An air gripper is driven by a flat piston in an oval bore. Design that piston. Sizes are in mm, z from the lower stop.

- Bore: 62 × 48, corners R22, with up to 8 bar on either side in turn, a million times.
- The stops are flat faces at z 0 and z 30, and the stroke is 18.
- Around the lower stop a rim stands up to z 3.5, from the bore's wall to 4 inside it.
- The rod comes from above. It is 12.96 in diameter, with a flat end and an M6 thread, 10.5 deep. An 8 × 1 O-ring seals that end.
- The rod's guide has play and lets the piston's edge swing 0.13 sideways.
- The seal is a quad ring of 2.62 section.
- Keep it light. 500 a year.

With 30 between the stops and 18 of stroke, the piston must be 12 high where it stops. Only a 22 mm hub has that height. The plate around it is 7 thick, and the hub stands 4 below it, so the plate clears the cylinder's raised rim by 0.5.

It is milled from 6061-T6 plate in two set-ups and hard anodised. The plate is solid, because air bends it both ways in every cycle.

The edge keeps 0.25 from the bore, more than the 0.13 swing, so only the seal touches. The seal's groove is 3.2 wide, and its floor lies 2.3 from the bore's wall, which squeezes the ring by 12%.

The rod sits in a 2 mm deep recess, with the small O-ring in a face groove at its floor. An M6 screw from below pulls it home, with its head sunk 6.5 so that the hub's end is free to act as a stop. Closing pulls that screw with 1,940 N, or 97 MPa.

The model, in build123d:

```python
"""Piston. Its origin is in the middle of the plate's underside, 4 above the lower stop when the piston is down."""

from math import radians, tan
from build123d import *

EDGE = 0.3  # broken edges and hole mouths
DRILL_POINT = 118
CLEAR = {2: 2.4, 3: 3.4, 5: 5.5, 6: 6.6}  # clearance holes by thread
M6_CBORE, M6_CBORE_DEPTH = 11, 6.5
BORE_L, BORE_W, BORE_R = 62, 48, 22  # the area of a round bore of 57
ROD_D = 13
PISTON_T, PISTON_GAP = 7, 0.25  # the rod's play lets the plate's edge swing 0.13, so only the seal touches the bore
HUB_D, HUB_BELOW, HUB_ABOVE = 22, 4, 1  # its two ends are the stops
QUAD_GROOVE_W = 3.2
QUAD_GROOVE_DEPTH = 2.3
ROD_SEAT = 2
ROD_RING_D = 8
ROD_RING_GROOVE_W = 1.3
ROD_RING_GROOVE = 0.75
UP = (0, 0, 1)
DOWN = (0, 0, -1)
ON_BASE = (Align.CENTER, Align.CENTER, Align.MIN)


def hole(*steps, mouth=0, point=False):
    """A hole that runs down from z = 0 in (diameter, depth) steps, with a chamfered mouth and a drill's point."""
    outline, top = [(0, 0), (steps[0][0] / 2 + mouth, 0)], mouth
    for d, depth in steps:
        outline += [(d / 2, -top), (d / 2, -depth)]
        top = depth
    outline.append((0, -top - point * steps[-1][0] / 2 / tan(radians(DRILL_POINT / 2))))
    with BuildPart(mode=Mode.PRIVATE) as tool:
        with BuildSketch(Plane.XZ) as section:
            Polygon(*dict.fromkeys(outline), align=None)
        revolve(section.sketch, Axis.Z)
    return tool.part


def drill(tool, way, places):
    """Cuts a hole of that form at each place, along way."""
    with Locations(*(Plane(place, z_dir=-Vector(way)) for place in places)):
        add(tool, mode=Mode.SUBTRACT)


def oval(inset):
    """The outline of the bore, so much further in."""
    with BuildSketch(mode=Mode.PRIVATE) as outline:
        RectangleRounded(BORE_L - 2 * inset, BORE_W - 2 * inset, BORE_R - inset)
    return outline.sketch


with BuildPart() as piston:
    extrude(oval(PISTON_GAP), amount=PISTON_T)
    chamfer(piston.edges().filter_by(Plane.XY), EDGE)
    extrude(Pos(Z=(PISTON_T - QUAD_GROOVE_W) / 2) * (oval(0) - oval(QUAD_GROOVE_DEPTH)), amount=QUAD_GROOVE_W, mode=Mode.SUBTRACT)
    with Locations((0, 0, -HUB_BELOW)):
        Cylinder(HUB_D / 2, HUB_BELOW + PISTON_T + HUB_ABOVE, align=ON_BASE)
    drill(hole((ROD_D, ROD_SEAT), (CLEAR[6], PISTON_T), mouth=EDGE), DOWN, [(0, 0, PISTON_T + HUB_ABOVE)])
    with BuildSketch(Plane.XY.offset(PISTON_T + HUB_ABOVE - ROD_SEAT)):
        Circle(ROD_RING_D / 2 + ROD_RING_GROOVE_W)
        Circle(ROD_RING_D / 2, mode=Mode.SUBTRACT)
    extrude(amount=-ROD_RING_GROOVE, mode=Mode.SUBTRACT)
    drill(hole((M6_CBORE, M6_CBORE_DEPTH), mouth=EDGE), UP, [(0, 0, -HUB_BELOW)])

result = piston.part
```
